This housing, 300 a year, is the elbow of a 7 kg robot arm: it turns about the elbow axis (datum; x forward, y left, z up) in a 122 mm wide gap, sealed to IP54, and carries the drive that rolls the forearm about a line at z = 50. On the left it takes a reducer ring, 110 mm across, seated at y = 40 with twelve M4 on 102 mm and 178 Nm peak; on the right a bearing sleeve, seated at y = −53 with a 48 mm pilot and six M4 on 65 mm, and at z = −50 a 16 mm stop pin struck with 20 kN at y = −67.5; in front, at x = 70, a gear case with M5 at y ±44, z 0 and 100, and 5 mm dowels at y ±28, z 0; behind, at x = −58, a 98 × 59 mm lid on a gasket, with M3 at y ±44, z 36 and 80. A 40 × 40 × 94 mm motor lies inside, centred on y −31.5, z 64, from x 47.5 to −46.5, with mounting screws reached from behind.

A hollow box with seats on four sides, at 300 a year, is a sand casting in A356-T6 with machined faces. It is drawn along y with 1.2° of draft, and most of its walls are 4 mm.

The motor sets the size. It needs 51.5 mm to the right of the middle, so the box is 116 mm wide; the round hub is 118 mm, 2 mm clear of the gap on each side. The rear wall starts 2.5 mm behind the motor, and a 76 × 52 mm opening in it admits a driver.

Reducer and sleeve must share one line. A 50 mm hole in the reducer's web lets a tool reach the 48 mm pilot from the left, so both seats are bored in one set-up.

The stop pin sits 38 mm deep in a 28 mm boss. Its peak pressure there is 20,000 / (16 × 38) × (1 + 6 × 27.5 / 38) = 176 MPa, close to the alloy's yield, so the boss needs sound metal.

The part in FreeCAD (millimetres):

```python
"""Elbow housing."""

import math
import FreeCAD as App
import Part
from FreeCAD import Vector

OFFSET = 50  # from the elbow axis up to the line about which the forearm rolls
DRAFT = 1.2  # of the sand castings, which are all drawn along Y
PRESS = 0.02  # off the hole of a dowel or of a bearing's fixed outer ring
PITCH = {3: 0.5, 4: 0.7, 5: 0.8, 6: 1, 8: 1.25, 12: 1.75}


def way(side):
    """The unit vector of "+X", "-Y" and so on."""
    return Vector(*[float(side[0] + "1") * (axis == side[1]) for axis in "XYZ"])


def point(axis, level, across):
    """A point at that level on an axis; across are the other two coordinates, in the order x, y, z."""
    return Vector(*across[:"XYZ".index(axis)], level, *across["XYZ".index(axis):])


def stand(side, level, across=(0, 0)):
    """The place of a piece whose own Z points to that side."""
    return App.Placement(point(side[1], level, across), App.Rotation(Vector(0, 0, 1), way(side)))


def polar(radius, angles, centre=(0, 0)):
    return [(centre[0] + radius * math.cos(math.radians(a)), centre[1] + radius * math.sin(math.radians(a))) for a in angles]


def bolt_circle(d, count, centre=(0, 0)):
    return polar(d / 2, [(k + 0.5) * 360 / count for k in range(count)], centre)


def corners(u, v, centre=(0, 0)):
    return [(centre[0] + i * u, centre[1] + j * v) for i, j in ((1, 1), (-1, 1), (-1, -1), (1, -1))]


class Holes:
    """Like holes that enter a face at that level, from that side."""

    def __init__(self, kind, side, level, points, d, depth, through=False, sink=0, pitch=0):
        self.kind, self.side, self.level, self.points = kind, side, level, points
        self.d, self.depth, self.through, self.sink, self.pitch = d, depth, through, sink, pitch

    @property
    def floor(self):
        return self.level - self.depth * float(self.side[0] + "1")


def tapped(side, level, points, m, depth, through=False):
    return Holes("tap", side, level, points, m, depth, through, pitch=PITCH[m])


def reamed(side, level, points, d, depth, through=False):
    return Holes("ream", side, level, points, d, depth, through)


def seat(side, level, d, depth, centre=(0, 0), lead=0.5, through=False):
    """A bored seat with a lead-in chamfer."""
    return Holes("seat", side, level, [centre], d, depth, through, sink=lead)


GEAR_25_OUTER, GEAR_25_HAT_CIRCLE = 110, 102
GEAR_SCREWS = 12
FOOT = 230
MARK_W, MARK_DEPTH, MARK_H = 3, 1.5, 8  # the zero grooves
CUSHION_T = 8
ELBOW_STOP_R = 50
ELBOW_PIN = (16, 50)
ELBOW_PIN_BOSS = 28
ELBOW_HUB_R, ELBOW_HUB_HALF, ELBOW_HALF, ELBOW_EDGE, ELBOW_WALL = 63, 59, 58, 8, 4
ELBOW_REAR, ELBOW_FRONT, ELBOW_Z, ELBOW_BROW = -58, 70, (-8, 108), (-8, 89)  # brow: x where the top slopes, z at the rear
ROLL = (0, OFFSET)
ELBOW_SEAT, ELBOW_WEB = seat("+Y", ELBOW_HUB_HALF, GEAR_25_OUTER, 19, lead=1), 10
WEB_BORE = seat("+Y", ELBOW_SEAT.floor, 50, ELBOW_WEB, lead=0, through=True)  # the way to bore the sleeve's pilot from the gear's side
ELBOW_THREADS = tapped("+Y", ELBOW_SEAT.floor, bolt_circle(GEAR_25_HAT_CIRCLE, GEAR_SCREWS), 4, ELBOW_WEB, True)
ELBOW_RECESS = seat("-Y", -ELBOW_HUB_HALF, 76, 6)
ELBOW_BORE = seat("-Y", ELBOW_RECESS.floor, 48, CUSHION_T, through=True)
ELBOW_SLEEVE_THREADS = tapped("-Y", ELBOW_RECESS.floor, bolt_circle(65, 6), 4, ELBOW_BORE.depth, True)
ELBOW_STOP = reamed("-Y", -ELBOW_HUB_HALF, [(0, -ELBOW_STOP_R)], ELBOW_PIN[0] - PRESS, ELBOW_PIN[1] - 12)
ELBOW_MARK_R = ELBOW_HUB_R - 1.5
LID_Z = 58
LID_OPEN = (76, 52)
LID_WALL = 9
LID_FOOT = 28
LID_THREADS = tapped("-X", ELBOW_REAR, corners(44, 22, (0, LID_Z)), 3, 6)
FRONT_THREADS = tapped("+X", ELBOW_FRONT, corners(44, 50, ROLL), 5, 11)  # above and below the forearm, so that a straight driver passes it
FRONT_DOWELS = reamed("+X", ELBOW_FRONT, [(28, 0), (-28, 0)], 5 - PRESS, 8)
FRONT_BOSS_H = 17


def barrel(start, end, d, centre=(0, 0)):
    """A round boss or hole along Y."""
    return Part.makeCylinder(d / 2, abs(end - start), point("Y", min(start, end), centre), Vector(0, 1, 0))


def block(x, y, z):
    return Part.makeBox(*(abs(b - a) for a, b in (x, y, z)), Vector(min(x), min(y), min(z)))


def shape(axis, level, points, radius, inset=0):
    """A convex outline with rounded corners, counterclockwise in the two coordinates across an axis; inset moves its sides inward."""
    normals = [Vector(b[1] - a[1], a[0] - b[0], 0).normalize() for a, b in zip(points, points[1:] + points[:1])]
    arcs = []
    for p, a, b in zip(points, normals[-1:] + normals[:-1], normals):
        centre = Vector(p[0], p[1], 0) - (a + b) * (radius / (1 + a.dot(b)))
        on_arc = [centre + n * (radius - inset) for n in (a, (a + b).normalize(), b)]
        arcs.append([point(axis, level, (v.x, v.y)) for v in on_arc])
    edges = []
    for arc, following in zip(arcs, arcs[1:] + arcs[:1]):
        edges += [Part.Arc(*arc).toShape(), Part.makeLine(arc[2], following[0])]
    return Part.Wire(edges)


def prism(start, end, width, height, radius, centre):
    """A rounded rectangle, extruded along X."""
    outline = shape("X", start, corners(width / 2, height / 2, centre), radius)
    return Part.Face(outline).extrude(Vector(end - start, 0, 0))


def both_sides(solid, half, edge=0):
    """Mirrors the half that stands on the plane y = 0; edge rounds the far end."""
    if edge:
        solid = solid.makeFillet(edge, [e for e in solid.Edges if e.CenterOfMass.y > half - 0.01])
    return solid.fuse(solid.mirror(Vector(0, 0, 0), Vector(0, 1, 0))).removeSplitter()


def slab(points, radius, half, edge=0):
    """A side view, widest on the parting plane y = 0 and drafted to both sides."""
    inset = half * math.tan(math.radians(DRAFT))
    wires = [shape("Y", 0, points, radius), shape("Y", half, points, radius, inset)]
    return both_sides(Part.makeLoft(wires, True, True), half, edge)


def disc(radius, half, edge=0):
    """A round slab."""
    tip = radius - half * math.tan(math.radians(DRAFT))
    return both_sides(Part.makeCone(radius, tip, half, Vector(0, 0, 0), Vector(0, 1, 0)), half, edge)


def blend(part, radius, hollow=False, where=lambda p: True):
    """Fillets a casting's sharp inside corners, which are the outside corners of a hollow."""
    edges = []
    for edge in part.Edges:
        if edge.Length < 1e-6:
            continue
        faces = part.ancestorsOfType(edge, Part.Face)
        middle = edge.valueAt(edge.getParameterByLength(edge.Length / 2))
        if len(faces) == 2 and where(middle):
            a, b = [face.normalAt(*face.Surface.parameter(middle)) for face in faces]
            if math.degrees(a.getAngle(b)) > 35:
                probe = middle + (a - b).normalize() * 0.05
                if part.isInside(probe, 1e-6, False) != hollow:
                    edges.append(edge)
    return part.makeFillet(radius, edges)


def turned(profile):
    """Revolves (radius, z) points about Z."""
    points = [Vector(r, 0, z) for r, z in profile]
    return Part.Face(Part.makePolygon(points + points[:1])).revolve(Vector(0, 0, 0), Vector(0, 0, 1), 360)


def hole_profile(holes):
    r, depth = holes.d / 2, holes.depth + holes.through
    if holes.kind == "seat":
        mouth = [(r + holes.sink, 0), (r, -holes.sink)] if holes.sink else [(r, 0)]
        return [(0, 0), *mouth, (r, -depth), (0, -depth)]
    mouth = [(0, 1), (r, 1)]
    if holes.through:
        return [*mouth, (r, -depth), (0, -depth)]
    core, more = ((holes.d - holes.pitch) / 2, 3 * holes.pitch) if holes.kind == "tap" else (r - 0.1, 1)
    return [*mouth, (r, -depth), (core, -depth), (core, -depth - more), (0, -depth - more - core * math.tan(math.radians(20)))]


def drill(part, *patterns):
    for holes in patterns:
        tool = turned(hole_profile(holes))
        tools = [tool.transformed(stand(holes.side, holes.level, p).toMatrix()) for p in holes.points]
        part = part.cut(tools).removeSplitter()
    return part


def zero_mark():
    """A zero groove in the hub's rim; a joint is at zero where its two grooves line up."""
    x = -(ELBOW_MARK_R - MARK_DEPTH + MARK_W / 2)
    end = barrel(-ELBOW_HUB_HALF, -ELBOW_HUB_HALF + MARK_H, MARK_W, (x, 0))
    groove = block((x - 2 * MARK_W, x), (-ELBOW_HUB_HALF, -ELBOW_HUB_HALF + MARK_H), (-MARK_W / 2, MARK_W / 2))
    return groove.fuse(end).removeSplitter()


def elbow_skin():
    rear, front = ELBOW_REAR - 3, ELBOW_FRONT + 20
    skin = slab([(rear, 8), (-20, ELBOW_Z[0]), (front, ELBOW_Z[0]), (front, ELBOW_Z[1]), (ELBOW_BROW[0], ELBOW_Z[1]), (rear, ELBOW_BROW[1])], 10, ELBOW_HALF, ELBOW_EDGE)
    skin = skin.fuse(disc(ELBOW_HUB_R, ELBOW_HUB_HALF + 4)).removeSplitter()
    skin = blend(skin, 3)
    skin = skin.common(block((-FOOT, FOOT), (-ELBOW_HUB_HALF, ELBOW_HUB_HALF), (-FOOT, FOOT)))
    skin = skin.cut(block((ELBOW_FRONT, front), (-80, 80), (-80, 120)))
    skin = skin.cut(block((ELBOW_REAR, rear - 5), (-80, 80), (LID_FOOT, 120)))
    return skin.removeSplitter()


def elbow_room():
    """The hollow of the elbow housing."""
    rear, front, low, high = ELBOW_REAR + LID_WALL, ELBOW_FRONT + 10, ELBOW_Z[0] + ELBOW_WALL, ELBOW_Z[1] - ELBOW_WALL
    room = slab([(rear, low), (front, low), (front, high), (ELBOW_BROW[0] + 1, high), (rear, ELBOW_BROW[1] - 2)], 6, ELBOW_HALF - ELBOW_WALL, 4)
    room = room.fuse(disc(ELBOW_HUB_R - 7, ELBOW_HALF - ELBOW_WALL - 1, 4)).removeSplitter()
    room = room.cut(barrel(ELBOW_THREADS.floor, ELBOW_HUB_HALF, 2 * ELBOW_HUB_R - 2)).removeSplitter()
    room = room.cut(barrel(ELBOW_BORE.floor, -ELBOW_HUB_HALF, ELBOW_RECESS.d + 6)).removeSplitter()
    room = room.cut(barrel(ELBOW_STOP.floor + 7, -ELBOW_HUB_HALF, ELBOW_PIN_BOSS, ELBOW_STOP.points[0])).removeSplitter()
    for y, z in FRONT_THREADS.points:  # corner bosses and a sill for the gear housing's screws and dowels
        centre = (y + math.copysign(6, y), z + math.copysign(6, z - OFFSET))
        room = room.cut(prism(ELBOW_FRONT - FRONT_BOSS_H, front + 1, 24, 24, 6, centre)).removeSplitter()
    room = room.cut(block((ELBOW_FRONT - FRONT_BOSS_H + 3, front + 1), (-ELBOW_HALF, ELBOW_HALF), (ELBOW_Z[0], 6))).removeSplitter()
    room = blend(room, 2.5, True, lambda p: p.z > 80 and ELBOW_FRONT - FRONT_BOSS_H - 1 < p.x)
    room = room.fuse(barrel(0, -ELBOW_HUB_HALF - 4, ELBOW_BORE.d - 4)).removeSplitter()
    return room.fuse(prism(ELBOW_REAR - 8, rear + 1, *LID_OPEN, 6, (0, LID_Z))).removeSplitter()


housing = elbow_skin().cut(elbow_room()).removeSplitter()
housing = drill(housing, ELBOW_SEAT, WEB_BORE, ELBOW_THREADS, ELBOW_RECESS, ELBOW_BORE, ELBOW_SLEEVE_THREADS, ELBOW_STOP, LID_THREADS, FRONT_THREADS, FRONT_DOWELS)
housing = housing.cut(zero_mark()).removeSplitter()

result = housing
Part.show(result)
```
